The board closes the back of a small indoor mouse-shaped robot and carries its 9 V, 0.5 A circuit; 5,000 a year are needed. From the tail's axis on its underside (x left, y to the rear), two boards leaning out 30° meet its edges along lines from x ±23, y −1.5 to x ±5.5, y −78, and a 1.6 mm bulkhead, its top tilted 13° to the rear, enters with a 4.8 mm tab whose front face is at y −46.6. The 1.8 mm tail passes through at the datum, a 0.9 mm contact wire at y −4.8 and four 0.3 mm whisker strands at each of x ±1.9, y −75.9; a chip socket, relay, resistor, transistor and capacitor hang below on 0.5 mm pins, and a thumb works an 11.5 mm slide switch at x 11, y −3.2, turned 15°, with 0.7 mm end slots. A 9 mm bead rolls on the floor just ahead of the nose, its centre at x 0, y −83.9 and 1.8 mm below the underside.

The piece is both circuit and structure, so I make it a 1.6 mm FR4 circuit board, etched and routed. Its sides follow the two seam lines, and the rear edge is an arc that stands 5.7 mm beyond the corners.

The bulkhead's tab passes through at 13 degrees. It needs 1.6 / cos 13° + 1.6 x tan 13° = 2.01 mm, so the slot is 2.1 mm wide, with its front wall on the tab's front face. The cutter runs out into the slot's corners so that the square tab fits.

The switch sits in a notch 10.3 mm long. That is shorter than its case, so the slots at its ends straddle the board and the thumb's push stays off the pins.

The tail's hole is 2.4 mm, which leaves it 0.3 mm all round to bend. The four whisker strands fill a 1.2 mm circle and get a 1.4 mm hole. Component pins get 0.8 mm. Five 0.5 mm plated holes along each edge serve the solder seams.

CAD program (build123d, mm):

```python
"""Top board."""

import math
from build123d import *

LEFT, RIGHT = 1, -1
HANDS = (LEFT, RIGHT)
BOARD = 1.6
GRID = 2.54
REAR_HALF, REAR_Y = 23, -1.5
NOSE_HALF, NOSE_Y = 5.5, -78
NOSE_HORN, NOSE_GAP = 0.7, 8.6  # the nose's corners reach past its edge, on both sides of the bead
RUMP_Y = 4.2
TAIL_HOLE = 2.4
PIN_HOLE = 0.8
VIA_HOLE = 0.5
SPARE_HOLE = 0.9
SPARE_HOLES = [(12.2, -42.7), (10, -52.4)]  # on both sides, left open
SUPPLY_VIA = (11, -36.4)
BATTERY_VIA = (6.3, -43)  # plus on the left, minus on the right
LEAN = 30  # outward from the top board's normal
SEAM_Z = 0.4
SEAMS = {"junction": (4, 1.3, 3.4), "contact": (25.5, 1.5, 25.5), "eye": (35.3, 1.8, 33.6), "motor": (58.5, 1.3, 58.5), "supply": (73.3, 1.3, 72)}
BULKHEAD_Y, BULKHEAD_TILT = -45.6, 13  # square to the battery, which passes under the amplifier and between the motors
TAB_WIDTH, TAB_PLAY, ROUTER = 4.8, 0.1, 1
TOP_SLOT = 2.1
RING_LEG_Y = -4.8
RING_HOLE = 1.1
WHISKER_ROOT, ROOT_HOLE = (1.9, -75.9), 1.4
CHIP_Y, ROWS = -13, 3 * GRID  # DIP-8, JEDEC MS-001
RELAY_Y, RELAY_STEPS = -50.7, (0, 3, 5, 7)  # coil, common, break, make on the DIP-16 grid
RESISTOR_Y = -22.7
TRANSISTOR_AT = (-15.8, -8.9)
CAPACITOR_AT, CAPACITOR_TURN = (17, -8.7), -18
CAPACITOR_PITCH = 2.5
SWITCH_AT, SWITCH_TURN = (11, -3.2), -15
SWITCH_LENGTH = 11.5
SWITCH_DEPTH = 5.3
SWITCH_PLAY = 0.1
SWITCH_LIP = 0.7  # at each end the case has a lip above and below the board, which takes the thumb's load off the pins
X, Y, Z = Vector(1, 0, 0), Vector(0, 1, 0), Vector(0, 0, 1)


def sin(degrees):
    return math.sin(math.radians(degrees))


def cos(degrees):
    return math.cos(math.radians(degrees))


def tan(degrees):
    return math.tan(math.radians(degrees))


TAPER = math.degrees(math.atan2(REAR_HALF - NOSE_HALF, REAR_Y - NOSE_Y))


def side_axes(hand):
    """Along the seam to the nose, down the side board, and out of its face."""
    along, across = Vector(-hand * sin(TAPER), -cos(TAPER), 0), Vector(hand * cos(TAPER), -sin(TAPER), 0)
    return along, across * sin(LEAN) - Z * cos(LEAN), across * cos(LEAN) + Z * sin(LEAN)


def on_side(hand, a, b, proud=0):
    """A point of a side board, proud of its inner face."""
    along, down, out = side_axes(hand)
    return Vector(hand * REAR_HALF, REAR_Y, SEAM_Z) + along * a + down * b + out * proud


def by_seam(hand, a, inset):
    """A point of the top board, inset from its edge."""
    edge = on_side(hand, a, 0)
    return edge.X - hand * inset * cos(TAPER), edge.Y + inset * sin(TAPER)


BULKHEAD_BACK = Y * cos(BULKHEAD_TILT) - Z * sin(BULKHEAD_TILT)
BULKHEAD_MIDDLE = Vector(0, BULKHEAD_Y - BOARD / 2 * tan(BULKHEAD_TILT), 0)
BULKHEAD = Plane(BULKHEAD_MIDDLE - Y * (BOARD / 2 / cos(BULKHEAD_TILT)), x_dir=X, z_dir=BULKHEAD_BACK)
TOP_SLOT_Y = BULKHEAD.origin.Y + TOP_SLOT / 2
SWITCH = Pos(*SWITCH_AT) * Rot(0, 0, SWITCH_TURN)
CAPACITOR = Pos(*CAPACITOR_AT) * Rot(0, 0, CAPACITOR_TURN)
CHIP_PINS = [((1.5 - k) * GRID, -ROWS / 2) for k in range(4)] + [((k - 1.5) * GRID, ROWS / 2) for k in range(4)]  # 1 to 8
RELAY_PINS = [(hand * ROWS / 2, -step * GRID) for hand in HANDS for step in RELAY_STEPS]
RESISTOR_PINS = [(hand * ROWS / 2, 0) for hand in HANDS]
TRANSISTOR_PINS = [(0, k * GRID) for k in (1, 0, -1)]  # collector, base, emitter
CAPACITOR_PINS = [(0, k * CAPACITOR_PITCH / 2) for k in (1, -1)]  # plus, minus
PARTS = {
    "chip": (Pos(0, CHIP_Y), CHIP_PINS),
    "relay": (Pos(0, RELAY_Y), RELAY_PINS),
    "resistor": (Pos(0, RESISTOR_Y), RESISTOR_PINS),
    "transistor": (Pos(*TRANSISTOR_AT), TRANSISTOR_PINS),
    "capacitor": (CAPACITOR, CAPACITOR_PINS),
}


def pins_of(part):
    place, pins = PARTS[part]
    return [tuple((place * Pos(*pin)).position)[:2] for pin in pins]


def tab_slot(width):
    """Along x. The router runs out into each corner, so that the tab's square edges fit."""
    length, inset = TAB_WIDTH + 2 * TAB_PLAY, ROUTER / 3
    with BuildSketch() as slot:
        Rectangle(length, width)
        with GridLocations(length - 2 * inset, width - 2 * inset, 2, 2):
            Circle(ROUTER / 2)
    return slot.sketch


def top_outline():
    horn = (NOSE_HALF - NOSE_HORN * tan(TAPER), NOSE_Y - NOSE_HORN)
    slot = tab_slot(TOP_SLOT)
    with BuildSketch() as outline:
        with BuildLine():
            Polyline((REAR_HALF, REAR_Y), horn, (-horn[0], horn[1]), (-REAR_HALF, REAR_Y))
            ThreePointArc((-REAR_HALF, REAR_Y), (0, RUMP_Y), (REAR_HALF, REAR_Y))
        make_face()
        with Locations((0, NOSE_Y)):
            RectangleRounded(NOSE_GAP, 4 * ROUTER, ROUTER, align=(Align.CENTER, Align.MAX), mode=Mode.SUBTRACT)
        with Locations(SWITCH * Pos(0, -SWITCH_PLAY)):
            RectangleRounded(SWITCH_LENGTH - 2 * (SWITCH_LIP - SWITCH_PLAY), 2 * SWITCH_DEPTH, ROUTER / 2, align=(Align.CENTER, Align.MIN), mode=Mode.SUBTRACT)
        with Locations((0, TOP_SLOT_Y)):
            add(slot, mode=Mode.SUBTRACT)
    return outline.sketch


with BuildPart() as board:
    extrude(top_outline(), amount=BOARD)
    Hole(TAIL_HOLE / 2)
    with Locations((0, RING_LEG_Y)):
        Hole(RING_HOLE / 2)
    with Locations(*[pin for part in PARTS for pin in pins_of(part)]):
        Hole(PIN_HOLE / 2)
    with Locations(SUPPLY_VIA):
        Hole(VIA_HOLE / 2)
    for hand in HANDS:
        with Locations((hand * WHISKER_ROOT[0], WHISKER_ROOT[1])):
            Hole(ROOT_HOLE / 2)
        with Locations(*[(hand * x, y) for x, y in SPARE_HOLES]):
            Hole(SPARE_HOLE / 2)
        with Locations((hand * BATTERY_VIA[0], BATTERY_VIA[1]), *[by_seam(hand, a, inset) for a, inset, _ in SEAMS.values()]):
            Hole(VIA_HOLE / 2)

result = board.part
```
